The click that holds a clockwork's winding ratchet swings on a fixed pivot in the movement's right plate. Design that pivot.

- Plate: brass, 1.9 mm thick, with a reamed 5 mm hole.
- Outside the plate: the click, 3.04 mm thick with a 5 mm bore. It must swing freely, about 0.2 mm loose both ways. An M3 × 6 screw with a 0.5 mm washer keeps it on.
- Inside the plate: the spring barrel turns 1 mm from the plate's face, right across this place.
- Load: 364 N across the pivot at the click's mid-thickness, when the key is forced backward with the spring wound.
- Rooms are dry; the pivot gets a drop of oil at service.
- 60 a year.

Nothing may stand far out inside, so a nut is ruled out. I turn a flanged bush from C360 brass, press it through the plate from inside, and tap it M3 for the click's screw.

The flange is 7 mm across and 0.5 mm thick, which leaves 0.5 mm to the barrel. It keeps the bush from being drawn outward. The press seat is 5.04 mm in the 5 mm hole.

The click runs on a 4.8 mm journal, 3.29 mm long. The washer bears on the journal's end, so the screw can be tight while the click keeps 0.25 mm of end play. The 6 mm screw then stops just inside the flange.

The load acts 1.6 mm from the plate: 364 × 1.6 = 582 N mm. On a ring of 4.8 and 3 mm that is 63 MPa, well within the brass.

The part in FreeCAD (millimetres):

```python
"""Click bush. Pressed through the plate from inside, and tapped for the screw that keeps the click on."""

import FreeCAD as App
import Part
from FreeCAD import Vector

SHEET = 1.9
PRESS = 0.04
RATCHET_T = 3.04
CLICK_BUSH = 5


def turning(rows):
    """The half section of a turned piece, from its rows of height and diameter."""
    points = [Vector(d / 2, 0, z) for z, d in rows]
    axis = [Vector(0, 0, points[-1].z), Vector(0, 0, points[0].z)]
    return Part.Face(Part.makePolygon([*points, *axis, points[0]]))


def stepped(steps, lead=0.2):
    """The half section of a shaft from its steps (from, to, diameter), with a chamfer at each end. A gap between two steps is a taper."""
    rows = [p for a, b, d in steps for p in ((a, d), (b, d))]
    (z0, d0), (z1, d1) = rows[0], rows[-1]
    start = [(z0, d0 - 2 * lead), (z0 + lead, d0)]
    return turning([*start, *rows[1:-1], (z1 - lead, d1), (z1, d1 - 2 * lead)])


steps = [(-SHEET - 0.5, -SHEET, CLICK_BUSH + 2), (-SHEET, 0, CLICK_BUSH + PRESS), (0, RATCHET_T + 0.25, CLICK_BUSH - 0.2)]
bore = 3
lead = 0.2

part = stepped(steps, lead).revolve(Vector(0, 0, 0), Vector(0, 0, 1), 360)
part = part.cut(Part.makeCylinder(bore / 2, 100, Vector(0, 0, -50)))

result = part
Part.show(result)
```
